The foot presses on this part to open a kitchen bin. Distances are from the pedal's pivot axis, with its two bars level; the floor is 40 mm below.

- The bars are 2.5 mm thick, at x ±79, and end 157 mm ahead. Their tops are 7.5 mm above the axis up to 144 mm ahead, then fall 13.5° forward. Their undersides are 7.5 mm below it.
- A steel plate, 160 x 16 x 2 mm, lies across the bars flush with their undersides, centred 145 mm ahead, with 4 mm holes at x ±71. It clamps the part to the bars.
- The bin's front is 125 mm ahead of the axis. Nothing may reach beyond 220 mm.
- The bars swing 8.6° up and 3.5° down.
- A shoe may press with 300 N anywhere, wet or dry.
- Yearly need: 60,000.

A shoe needs width more than depth, so the tread is 180 x 48 mm and starts 4.5 mm clear of the bin's front. I mould it in polypropylene with 30% glass, for stiffness under 300 N.

It is a hollow wedge with 2.5 mm walls. The roof falls 13.5° forward, parallel to the bars' noses, and so rests on them directly. Two cheeks reach down beside the bars, with 2.7 mm slots that hold the 2.5 mm bars upright.

Two bosses end just above the steel plate. Their 3 mm pilot holes, 12.2 mm deep, take 3.5 mm tapping screws from below, which clamp the bars between roof and plate, and no screw shows. The bosses and the ribs beside them end 0.3 mm above the plate, so that it meets the bars first. If they ended exactly level with the bars' seats on the plate, a moulding 0.1 mm too long there would leave the bars loose by as much.

Everything opens up or down, so the mould needs no slides. The front and side edges of the top are rounded by 1.5 mm, and the top has a dish 0.7 mm deep that runs out toward the front.

CAD program (FreeCAD, mm):

```python
"""Tread. The origin is at its back edge, on the bars' middle line, 129.5 mm ahead of the pivot axis; y runs back toward the bin, z up."""

import FreeCAD as App
import Part
from FreeCAD import Vector
import math

WALL = 2.5
RIB = 1.5
DRAFT = 1
RIB_DRAFT = 0.5
PLAY = 0.2  # in loose fits
BAR_X = 79
BAR_T = 2.5
TREAD_W = 180
TREAD_D = 48
TREAD_R = 18
TREAD_Z = 13.5
TREAD_SLOPE = 13.5
TREAD_BACK, TREAD_FRONT, TREAD_EDGE, CHEEK_W, CHEEK_D, CHEEK_Y = 7, 3.3, 1.5, 166, 30, -15.5
DISH, DISH_INSET, DISH_SLOPE = 0.7, 8, 1
BAR_H = 15
PLATE_T = 2
PLATE_GAP = 0.3  # under bosses and ribs, so that the plate meets the bars first
SCREW_X = 71
BOSS_D, PILOT_D, PILOT_L = 7, 3, 12.5  # for 3.5 mm tapping screws; the pilot's length runs from the plate
FALL = math.tan(math.radians(TREAD_SLOPE))
SEAT_Z = PLATE_T - BAR_H / 2
BOSS_Z = SEAT_Z + PLATE_GAP
UNDER_SLOPE = math.degrees(math.atan((TREAD_D * FALL + TREAD_FRONT - TREAD_BACK) / TREAD_D))
ORIGIN = Vector(0, 0, 0)
X_AXIS = Vector(1, 0, 0)
Z_AXIS = Vector(0, 0, 1)


def block(w, d, r, z0, z1, lean=DRAFT, x=0, y=0):
    """w by d at z0 with corners r; it narrows toward z1, or widens if the lean is negative."""
    h = abs(z1 - z0)
    inset = h * math.tan(math.radians(lean))
    solid = Part.makeWedge(
        -w / 2, 0, -d / 2, -d / 2 + inset, -w / 2 + inset,
        w / 2, h, d / 2, d / 2 - inset, w / 2 - inset,
    ).rotated(ORIGIN, X_AXIS, 90)
    if r:
        # each square corner gives way to a quarter of a cone
        for turn, sx, sy in ((0, 1, 1), (90, -1, 1), (180, -1, -1), (270, 1, -1)):
            centre = Vector(sx * (w / 2 - r), sy * (d / 2 - r), 0)
            square = Part.makeBox(2 * r, 2 * r, h, centre).rotated(centre, Z_AXIS, turn)
            quarter = Part.makeCone(r, r - inset, h, centre, Z_AXIS, 90).rotated(centre, Z_AXIS, turn)
            solid = solid.cut(square).fuse(quarter)
        solid = solid.removeSplitter()
    if z1 < z0:
        solid = solid.rotated(ORIGIN, X_AXIS, 180)
    return solid.translated(Vector(x, y, z0))


def peg(d, z0, z1, lean=DRAFT, x=0, y=0):
    """A round boss or core pin: d across at z0, narrower at z1."""
    h = abs(z1 - z0)
    tip = d / 2 - h * math.tan(math.radians(lean))
    return Part.makeCone(d / 2, tip, h, Vector(x, y, z0), Vector(0, 0, 1 if z1 > z0 else -1))


def above(z, slope, offset=0):
    """All the space that matters above a plane through z on the z axis, which falls toward the front."""
    space = Part.makeBox(2 * TREAD_W, 2 * TREAD_W, TREAD_W, Vector(-TREAD_W, -TREAD_W, offset))
    return space.rotated(ORIGIN, X_AXIS, slope).translated(Vector(0, 0, z))


channel = BAR_T + PLAY
hollow = block(
    TREAD_W - 2 * WALL, 2 * (TREAD_D - WALL), TREAD_R - WALL, -WALL, TREAD_Z
).cut(above(TREAD_Z, TREAD_SLOPE, -WALL))

# the cheeks
rib_w = 2 * BAR_X - channel - RIB
frame = (
    block(CHEEK_W, CHEEK_D, 0, TREAD_Z, -BAR_H / 2, RIB_DRAFT, y=CHEEK_Y)
    .cut(block(CHEEK_W - 2 * WALL, CHEEK_D - 2 * WALL, 0, TREAD_Z, -BAR_H / 2, -RIB_DRAFT, y=CHEEK_Y))
    .fuse(block(rib_w, RIB, 0, TREAD_Z, BOSS_Z, RIB_DRAFT, y=CHEEK_Y))
)
for side in (-1, 1):
    frame = (
        frame
        .fuse(block(RIB, CHEEK_D - WALL, 0, TREAD_Z, BOSS_Z, RIB_DRAFT, side * rib_w / 2, CHEEK_Y))
        .fuse(peg(BOSS_D, TREAD_Z, BOSS_Z, RIB_DRAFT, side * SCREW_X, CHEEK_Y))
        .cut(peg(PILOT_D, SEAT_Z, SEAT_Z + PILOT_L, RIB_DRAFT, side * SCREW_X, CHEEK_Y))
        .cut(block(channel, 3 * WALL, 0, BAR_H / 2, -BAR_H / 2, -RIB_DRAFT, side * BAR_X))
    )
frame = frame.cut(above(TREAD_Z, TREAD_SLOPE, -1)).removeSplitter()

# shallow dish, which runs out toward the front
dish = (
    block(TREAD_W - 2 * DISH_INSET, 2 * TREAD_D - DISH_INSET, TREAD_R - DISH_INSET, -DISH, 1, -45)
    .rotated(ORIGIN, X_AXIS, TREAD_SLOPE - DISH_SLOPE)
    .translated(Vector(0, 0, TREAD_Z))
)

tread = (
    block(TREAD_W, 2 * TREAD_D, TREAD_R, -WALL, TREAD_Z + 1, RIB_DRAFT)
    .cut(above(0, -90))  # all behind the back edge
    .cut(above(TREAD_Z, TREAD_SLOPE))
)
top = max(tread.Faces, key=lambda face: face.CenterOfMass.z)
rim = [edge for edge in top.Edges if edge.CenterOfMass.y < -0.01]  # all but the back edge
tread = (
    tread.makeFillet(TREAD_EDGE, rim)
    .common(above(TREAD_Z - TREAD_BACK, UNDER_SLOPE))
    .cut(dish)
    .cut(hollow)
    .fuse(frame)
)

result = tread.removeSplitter()
Part.show(result)
```
